- Takes the slack out of a floor scrubber's steering chain (06B, 48 pitches), and stays where the fitter sets it.
- It hangs under a 5 mm steel chassis plate from one M6 bolt, screwed up into the plate.
- From the bolt's axis to the nearest edge of the chain's straight run: 9.5 mm. The bolt stands at the middle of that run, which is 89 mm long.
- The chain's plates lie 13 to 23.7 mm below the chassis plate.
- It must press the run inward by anything from nothing to at least 5 mm.
- The chain pulls with up to 1,300 N when a driver heaves against the lock stop, and slides to and fro over the piece.
- Splashed with water and detergent; nobody will oil it.
- 500 a year.

An eccentric gives stepless travel with one bolt and no slot. The fitter turns it against the chain and tightens the bolt.

The disc is 25 mm across and its 6.4 mm hole lies 3 mm off centre. Its rim therefore stands 9.5 to 15.5 mm from the bolt. At one end it just meets the chain, and half a turn presses the run in by 6 mm. That takes up only 0.8 mm of chain length, so a chain worn further is replaced.

At full press the run bends by 7.6° on each side, and the chain pushes back with 2 × 1,300 × sin 7.6° = 344 N. On a lever of at most 3 mm that is 1 N m. The sliding chain also drags at the rim, up to 15.5 mm from the bolt, with a friction of about 0.2: 0.2 × 344 N × 15.5 mm = 1.1 N m more, so 2.1 N m at most. The bolt is tightened to 5 N m and clamps with about 4,000 N. If the acetal creeps until half of that is left, the friction on the plate still holds 0.2 × 2,000 N × 8 mm = 3.2 N m.

Acetal slides on steel without oil and doesn't rust. The piece is sawn from rod at 23 mm, which reaches down across almost the whole chain, and is then drilled. It needs no other work.

CAD program (CadQuery, mm):

```python
"""Chain tensioner. z runs up from its lower end: its top, at z = 23, lies against the chassis plate, and the bolt's axis is at x = 3."""

import cadquery as cq

TENSIONER_D = 25
TENSIONER_LONG = 23
TENSIONER_OFF = 3

result = (
    cq.Workplane("XY")
    .circle(TENSIONER_D / 2)
    .moveTo(TENSIONER_OFF, 0)
    .circle(6.4 / 2)
    .extrude(TENSIONER_LONG)
)
```
